The motor of a small robot joint drives its gear through this shaft, while a 10 mm cable tube turns slowly inside it.

Places along the axis, from the gear cam's front face:

- Gear cam: 14 mm bore with two flats 13.3 mm apart, 0 to 6.5 mm. It must not creep forward.
- Lip seal on 15 mm diameter: 8.1 to 11.1 mm.
- Ball bearings 15 × 24 × 5 mm: 13.4 to 18.4 mm and 36.6 to 41.6 mm. The rear one locates the shaft both ways.
- Bonded rotor, 19 mm bore: 19.1 to 34.1 mm.
- Brake disc, bore like the cam's, sliding: 44.7 to 47 mm.
- Encoder hub, 13 mm bore, two set screws at 90° and 180°: 47.5 to 51.3 mm.

Peak torque is 0.62 N m, speed 3,750 rpm. The encoder hub must come off after years. 1,500 a year.

Strength isn't the problem: at the thinnest driven section, 1.15 mm of wall, 0.62 N m makes less than 3 MPa. The tube inside and the bearings outside set the sizes. An 11 mm bore clears the tube by 0.5 mm all round.

The shaft is C45, turned, with milled flats, and ground where bearings and seal run. Diameters fall from the middle to both ends, so every part slides on over smaller seats: 19 mm for the rotor, 15 for the bearings, 14.95 for the seal, 14 for cam and brake, 13 for the encoder hub. A 22 mm collar stops the rotor.

The seal's track is ground to 14.95 mm from 6.5 to 13 mm, which is within h11 for a 15 mm seal. If it were as large as the front bearing's seat, 15.01 mm, that bearing would be pressed along it and could score it; as it is, the bearing slides over with 0.05 mm to spare. Plain C45, at about 200 HB, is too soft for a lip at 2.9 m/s, so the track is induction-hardened to at least 45 HRC before it is ground. It may harden right through its 2 mm wall, which does no harm under so little torque.

The rear bearing sits between a 17.5 mm shoulder and a circlip, so it locates the shaft both ways. A second circlip stands in front of the cam. Flats 13.3 mm apart drive cam and brake disc without keys.

Two more flats, 0.2 mm deep, take the encoder hub's set screws. Their burrs stay below the seat, and the hub comes off.

CAD program (CadQuery, mm):

```python
"""Motor shaft 17. Z starts at the joint's output face; the front face of the gear cam (the wave generator) lies at z = 38.9."""

import math
import cadquery as cq

PLAY = 0.04  # off the shaft at the bonded rotor and the sliding brake disc
GRIP = 0.02  # added for the cam's press fit, half of it for the bearings'; taken off at the encoder hub's sliding seat
TRACK_PLAY = 0.05  # off the front bearing's bore at the seal's track, which is induction-hardened to at least 45 HRC, then ground
LEAD_IN = 0.4
SHIM = 0.2  # as drawn; a bearing's shim is chosen by the bearing's measured width

BRAKE_COIL, BRAKE_STAGE, BRAKE_SPIGOT = 8, 5, 1.5  # a stage is a disc and its plate
BRAKE_PLATE = 1.5
BRAKE_WEAR = 1
SET_SCREW_ANGLES = (90, 180)
SET_FLAT = 0.2
SPLINE_STEP = 1.5
LEDGE = 0.8

# Bearings and seals: bore, outside, width
ball, roller = (15, 24, 5), (25, 41, 8)
shaft_seal, tube_seal = (15, 21, 3), (10, 14, 3)
shaft_bore, flats, spigot = 11, 13.3, 13
spring_fitted = 1.5
circlip = (13.4, 1.1, 1)  # groove diameter, groove width, thickness
spline, cup, disc = 6.5, 21.4, 3.5
rotor_bore, stack, discs = 19, 14, 1
tail = ball[0] - 1  # the motor shaft's seats for cam and brake disc

# The stations lie along z, inward from the output face.
roller0 = 6
roller1 = roller0 + roller[2]
cup0 = roller1 + disc
spline0 = cup0 + cup
shaft0, spline1 = spline0 - 3.4, spline0 + spline
seal0 = spline1 + SPLINE_STEP + 0.1
spring0 = seal0 + shaft_seal[2] + LEDGE
front0 = spring0 + spring_fitted
front1 = front0 + ball[2]
rotor0, stack0 = front1 + 0.7, front1 + 1.2
stack1 = stack0 + stack
rotor1, back = stack1 + 0.5, stack1 + 2
rear0 = back + LEDGE + SHIM
rear1 = rear0 + ball[2]
case1 = rear1 + BRAKE_SPIGOT
brake1 = case1 + BRAKE_COIL + BRAKE_STAGE * discs
spigot0, steady0 = brake1 - BRAKE_COIL - 0.6, brake1 - 1.5
shaft1 = steady0 - tube_seal[2] - 0.3


def revolved(points):
    """A revolved body, from (radius, z) points."""
    return cq.Workplane("XZ").polyline(points).close().revolve(360, (0, 0, 0), (0, 1, 0))


def steps(start, *lands):
    """One side of a turned piece, from its start along (diameter, z where it ends) lands."""
    points = []
    for d, end in lands:
        points += [(d / 2, start), (d / 2, end)]
        start = end
    return points


def turned(outside, inside):
    """The half section of a turned ring, with a lead-in on every outer corner."""
    corners, points = [cq.Vector(*p) for p in outside + inside[::-1]], []
    for a, b, c in zip(corners[-1:] + corners, corners, corners[1:] + corners):
        size = min(LEAD_IN, math.floor(4 * min((a - b).Length, (c - b).Length)) / 10)
        if size and (b - a).cross(c - b).z > 0:
            points += [b + (a - b).normalized() * size, b + (c - b).normalized() * size]
        else:
            points.append(b)
    return [(round(p.x, 3), round(p.y, 3)) for p in points]


def ring(bore, outside, z0, z1):
    return revolved([(bore / 2, z0), (outside / 2, z0), (outside / 2, z1), (bore / 2, z1)])


# In front of the wave generator, and behind the rear bearing.
groove, wide, thick = circlip
circlip_grooves = [(end - wide, end) for end in (spline0, rear1 + thick)]

# They drive the wave generator and the brake disc.
shaft_flats = (shaft0, spline1), (case1 + BRAKE_PLATE - BRAKE_WEAR, spigot0)

journal, shoulder = ball[0] + GRIP / 2, ball[0] + 2.5
outside = steps(
    shaft0,
    (tail + GRIP, spline1),
    (ball[0] - TRACK_PLAY, front0 - LEAD_IN),
    (journal, front1),
    (shoulder, rotor0),
    (rotor_bore - PLAY, rotor1),
    (rotor_bore + 3, rotor1 + 1),
    (shoulder, rear0),
    (journal, circlip_grooves[1][0]),
    (tail - PLAY, spigot0),
    (spigot - GRIP, shaft1),
)
shaft = revolved(turned(outside, steps(shaft0, (shaft_bore, shaft1))))

for z0, z1 in circlip_grooves:
    shaft = shaft.cut(ring(groove, ball[0], z0, z1))

for z0, z1 in shaft_flats:
    shaft = shaft.cut(
        cq.Workplane("XY", origin=(0, 0, z0))
        .pushPoints([(0, side * (flats / 2 + 2)) for side in (1, -1)])
        .rect(tail, 4)
        .extrude(z1 - z0)
    )

# The burr that a set screw raises stays below the fit.
set_flat = (
    cq.Workplane("XY", origin=(0, 0, spigot0 + 0.5))
    .center(spigot / 2 - SET_FLAT + 1, 0)
    .rect(2, spigot)
    .extrude(shaft1 - spigot0 - 0.5)
)
for angle in SET_SCREW_ANGLES:
    shaft = shaft.cut(set_flat.rotate((0, 0, 0), (0, 0, 1), angle))

result = shaft
```
